- Job: the rear point by which a 270 kg tracked robot is towed, and lifted together with two eyes at its nose.
- Datum: the top edge of the hull's tail plate, on the centreline.
- The tail plate is 4 mm steel. It runs 152 mm down from the datum, leaning 15° so that its foot is further forward.
- Shackle: 19 mm pin, 27 mm jaw. Its pin sits 38 mm behind the datum and 29 mm below it.
- Loads: 2.3 kN straight back when the robot is dragged with its brakes on; about half the weight, 1.32 kN, straight up when lifted.
- Outdoors, wet, handled with gloves or bare hands.
- 100 a year.

The load is small for a steel plate, but it ends in a 4 mm sheet, so the foot matters more than the eye. I cut the lug from 10 mm S235, which welds to the hull and is painted with it. Its foot runs about 130 mm down the tail plate, so that the upward pull, 44 mm off the sheet, is spread along a long weld.

The eye has a 25 mm radius round a 22 mm hole: 3 mm of play for the pin, and 14 mm of metal all round. Across the hole, 2300 N on 28 × 10 mm is 8 MPa. The 10 mm plate fits the 27 mm jaw easily.

From the eye, straight edges run to both ends of the foot, and the back is cut to the tail's 15° slope, so it needs no bending or fitting. Laser cutting gives the whole shape with its hole. The edges are then tumbled for the sake of hands and slings.

CAD program (build123d, mm):

```python
"""Tail lug, seen from the robot's right: x runs forward and y up, from the ground under the middle of the level deck.

The brief's datum, the top edge of the tail plate, is at x = -342.1, y = 267.3; the robot's centreline is at z = 5, halfway through the lug.
"""

import math
from functools import cache
from build123d import *

DECK_Z = 355
DECK_T = 6
SEAM_Y = 142  # the level deck ends here, fore and aft
TAIL_L, TAIL_SLOPE = 220, 20
NOSE_L, NOSE_SLOPE = 315, 10
HULL_Z = 120
RIM_T = 6
GASKET_GAP = 2
TAIL_LEAN, NOSE_LEAN, TAIL_INSET, NOSE_INSET = 15, 10, 2, 16
TOW_EYE, TOW_R, TOW_HOLE, TOW_T, TOW_FOOT = (-380, 238), 25, 22, 10, (8, 128)  # a lug on the tail for a shackle: to tow by, and to lift by with both eyes and a beam; before its back is cut, its outline runs round circles of radius 4 and 8 centred so far down the tail, so that the foot reaches from 4 to 136


def sin(a):
    return math.sin(math.radians(a))


def cos(a):
    return math.cos(math.radians(a))


def tan(a):
    return math.tan(math.radians(a))


def polar(r, a, about=(0, 0)):
    return (about[0] + r * cos(a), about[1] + r * sin(a))


TAIL = Pos(0, -SEAM_Y, DECK_Z) * Rot(TAIL_SLOPE, 0, 0)
NOSE = Pos(0, SEAM_Y, DECK_Z) * Rot(-NOSE_SLOPE, 0, 0)


def path(points, close=True):
    """Edges through (x, y). A third number chamfers that corner, or rounds it if negative; ("arc", x, y) is the middle of an arc."""
    spots = [Vector(*p[1:]) if p[0] == "arc" else Vector(*p[:2]) for p in points]
    run = []
    for k, (p, here) in enumerate(zip(points, spots)):
        if p[0] == "arc" or len(p) == 2:
            run.append((here, p[0] == "arc"))
            continue
        back, ahead = (spots[k - 1] - here).normalized(), (spots[(k + 1) % len(spots)] - here).normalized()
        half = back.get_angle(ahead) / 2
        leg = p[2] if p[2] > 0 else -p[2] / tan(half)
        middle = [(here - (back + ahead).normalized() * p[2] * (1 / sin(half) - 1), True)] if p[2] < 0 else []
        run += [(here + back * leg, False), *middle, (here + ahead * leg, False)]
    run += run[:close]
    edges = []
    for k, (here, on_arc) in enumerate(run[:-1]):
        if on_arc:
            edges.append(Edge.make_three_point_arc(run[k - 1][0], here, run[k + 1][0]))
        elif not run[k + 1][1] and (run[k + 1][0] - here).length > 1e-6:
            edges.append(Edge.make_line(here, run[k + 1][0]))
    return Wire(edges)


def outline(points):
    face = Face(path(points))
    return face if face.normal_at().Z > 0 else -face


def wrap(circles):
    """The points of a taut band round circles (x, y, r), taken anticlockwise; a negative radius bends it inward."""
    normals = [math.degrees(math.atan2(b[1] - a[1], b[0] - a[0]) - math.acos((a[2] - b[2]) / math.dist(a[:2], b[:2]))) for a, b in zip(circles, circles[1:] + circles[:1])]
    points = []
    for (x, y, r), start, end in zip(circles, normals[-1:] + normals, normals):
        turn = (end - start) % 360 if r > 0 else -((start - end) % 360)
        points += [polar(r, start, (x, y)), ("arc", *polar(r, start + turn / 2, (x, y))), polar(r, end, (x, y))]
    return points


def band(*circles):
    return outline(wrap(list(circles)))


def pad(face, z0, z1, at=Location(), mode=Mode.ADD):
    extrude(at * Pos(0, 0, z0) * face, z1 - z0, dir=Plane(at).z_dir, mode=mode)


def pocket(face, z0, z1, at=Location()):
    pad(face, z0, z1, at, Mode.SUBTRACT)


def deck_line(below):
    """Tail end, the two ridges and the nose end of the hull's top, so far below the deck's face."""
    tail, nose = (TAIL * Pos(0, TAIL_INSET - TAIL_L, -below)).position, (NOSE * Pos(0, NOSE_L - NOSE_INSET, -below)).position
    return [(tail.Y, tail.Z), (below * tan(TAIL_SLOPE / 2) - SEAM_Y, DECK_Z - below), (SEAM_Y - below * tan(NOSE_SLOPE / 2), DECK_Z - below), (nose.Y, nose.Z)]


HULL_TOP = deck_line(DECK_T + GASKET_GAP + RIM_T)
HULL_BOTTOM = [(HULL_TOP[0][0] + (HULL_TOP[0][1] - HULL_Z) * tan(TAIL_LEAN), HULL_Z), (HULL_TOP[3][0] - (HULL_TOP[3][1] - HULL_Z) * tan(NOSE_LEAN), HULL_Z)]


@cache
def make_tail_lug():
    top, toe = (polar(down, TAIL_LEAN - 90, HULL_TOP[0]) for down in TOW_FOOT)
    with BuildPart() as lug:
        pad(band((*top, 4), (*TOW_EYE, TOW_R), (*toe, 8)), 0, TOW_T)
        pocket(outline([HULL_TOP[0], HULL_BOTTOM[0], (0, HULL_Z), (0, DECK_Z)]), 0, TOW_T)
        with Locations(TOW_EYE):
            Hole(TOW_HOLE / 2)
    return lug.part


result = make_tail_lug()
```
